- Closes one side of a mower's rear compartment, which holds lead-acid batteries and needs air. Left and right sides mirror each other.
- Datum: the frame's lower rear corner; forward and up, in mm.
- The frame's outer faces lie in one plane. Its top edge rises from 254 at the rear to 347 at 503 forward.
- M5 threads in the frame: (20, 22), (157, 271), (279, 293), (351, 142), (401, 316).
- Battery switch, right side only: 24 mm neck at (170, 222).
- Bolt heads 9 mm high stand on the frame from 194 to 318 forward, up to 61 high.
- A plate in the frame's plane closes the lower part of the side. Its top is at 87 from 40 to 130 forward, rises to 117 at 160 and runs level to 331, where a post 40 wide begins.
- A track runs 27 mm outside the frame's plane.
- Rain, thrown grass, knocks from branches.
- 600 a year.

All supports lie in one plane, so a flat sheet will do: 1.5 mm DC01, laser-cut, with no folds. A flat panel can be turned over, and one piece serves either side. That halves the part numbers for the dealers' spares.

Five 5.5 mm holes match the frame's threads. The lower edge steps up ahead of the rear part and runs straight at 90 up, from 141 to 351 forward; it laps the frame's plate by at least 8 mm and clears the bolt heads by 29 mm. Neither the bolt heads nor the track needs more room. An arch of 97 mm radius over them would leave a hole about 190 mm wide and 78 mm high above the plate, where the track can throw grass and mud into the compartment. On the post the edge steps up again, to 122. The top edge follows the frame, 1 mm below it.

Six slots of 80 × 7 mm beside the batteries give 33 cm² of air. The switch's hole is 24.5 mm. The price of a common piece is that this hole stays open on the left, where it needs a rubber plug against rain and grass.

The model, in OpenSCAD:

```openscad
// Side panel. x runs rearward and y up; the frame's lower rear corner is at (526, 323).

$fn = 96;

TUBE = 40;
RIDGE_X = 23;
MID_X = 175;
REAR_X = 526;
RIDGE_Z = 670;
TAIL_BOTTOM = 323;
HOOD_SLOPE = 13;
TAIL_SLOPE = 10.5;
REAR_POST_X = REAR_X - TUBE / 2;
PANEL_T = 1.5;
PANEL_SCREW_AT = [102, 226, 350];
PANEL_SCREW_UP = 8;
MID_SCREW_Z = 465;
LOW_SCREW_Z = 345;
PANEL_SCREW_D = 5.5;
PANEL_STEP = [385, 413];  // from the step to the mid post, the lower edge laps the frame's plate
PANEL_FRONT = [72, 445];
VENT_X = 443;
VENT_Z = 478;
VENT_L = 80;
VENT_W = 7;
VENT_PITCH = 15;
VENTS = 6;
ISOLATOR_AT = [356, 545];
ISOLATOR_HOLE = 24.5;

// Height of the hood's underside before the ridge, and of the roof rails' top behind it.
function roof(x) = RIDGE_Z - abs(x - RIDGE_X) * tan(x < RIDGE_X ? HOOD_SLOPE : TAIL_SLOPE);

ROOF_REAR_Z = RIDGE_Z - TUBE / 2 / cos(TAIL_SLOPE);
top_front = RIDGE_X + 13;

module outline() {
    polygon([
        [top_front, roof(top_front) - 1],
        PANEL_FRONT,
        [MID_X, PANEL_FRONT[1]],
        [MID_X, PANEL_STEP[1]],
        PANEL_STEP,
        [PANEL_STEP[0], TAIL_BOTTOM],
        [REAR_X, TAIL_BOTTOM],
        [REAR_X, roof(REAR_X) - 1]
    ]);
}

module slot(length, width) {
    hull()
        for (side = [-1, 1])
            translate([side * (length - width) / 2, 0])
                circle(d = width);
}

module vents() {
    for (i = [0 : VENTS - 1])
        translate([VENT_X, VENT_Z + (i - (VENTS - 1) / 2) * VENT_PITCH])
            slot(VENT_L, VENT_W);
}

module panel_screws() {
    // Along the sloping roof rail
    translate([RIDGE_X, ROOF_REAR_Z])
        rotate(-TAIL_SLOPE)
            for (x = PANEL_SCREW_AT)
                translate([x, PANEL_SCREW_UP])
                    circle(d = PANEL_SCREW_D);

    // On the mid and rear posts
    for (at = [[MID_X, MID_SCREW_Z], [REAR_POST_X, LOW_SCREW_Z]])
        translate(at)
            circle(d = PANEL_SCREW_D);
}

linear_extrude(height = PANEL_T, center = true)
    difference() {
        outline();
        vents();
        panel_screws();
        translate(ISOLATOR_AT)
            circle(d = ISOLATOR_HOLE);
    }
```
